This panel closes the rear of a small electrical cabinet on a robot stand, and comes off whenever an electrician needs the terminals. It drops into a sheet wrap that measures 533 x 375 mm inside, with 18.5 mm corner radii, and lies on a frame set 1.5 mm below the wrap's edge. The frame's opening is 494 x 336 mm. From the cabinet's centre, its M4 threads are at (±225, 178), (±257, 150), (±257, 0) and (±225, −178). The panel should not stand proud of the wrap. It carries no load beyond handling, in a dusty packing hall. Yearly need: 600.

A flat sheet is enough, because the frame behind it gives the stiffness. I take 1.5 mm DC01, which fills the recess and finishes flush with the wrap.

The outline is 531 x 373 mm with 17.5 mm corners. That leaves 1 mm all round for coating and for the wrap's bending tolerance, and still overlaps the frame by more than 18 mm on every side. Eight 4.5 mm holes match the threads. Their 0.5 mm of play on an M4 screw is less than the edge gap, so the panel can shift to suit the threads without touching the wrap.

Laser cutting makes outline and holes in one pass with no tool to pay for. The edges are broken, since people handle the panel, and it is powder coated against rust.

CAD program (FreeCAD, mm):

```python
"""Cabinet back."""

import FreeCAD as App
import Part
from FreeCAD import Vector

CLEARANCE = {2: 2.4, 3: 3.4, 4: 4.5, 5: 5.5, 6: 6.6, 8: 9, 10: 11, 12: 13.5}
SHEET = 1.5
CABINET = (536, 378, 205)
CABINET_CORNER = 20
CABINET_SCREWS = [(s * x, z) for s in (-1, 1) for x, z in ((225, 178), (257, 150), (257, 0), (225, -178))]


def cabinet_inside(thickness, gap=0):
    width = CABINET[0] - 2 * (SHEET + gap)
    height = CABINET[1] - 2 * (SHEET + gap)
    radius = CABINET_CORNER - SHEET - gap
    slab = Part.makeBox(width, height, thickness, Vector(-width / 2, -height / 2, 0))
    upright = [e for e in slab.Edges if e.BoundBox.ZLength > thickness / 2]
    return slab.makeFillet(radius, upright)


thickness = SHEET

piece = cabinet_inside(thickness, 1)
holes = [Part.makeCylinder(CLEARANCE[4] / 2, thickness + 2, Vector(x, y, -1)) for x, y in CABINET_SCREWS]

result = piece.cut(holes)
Part.show(result)
```
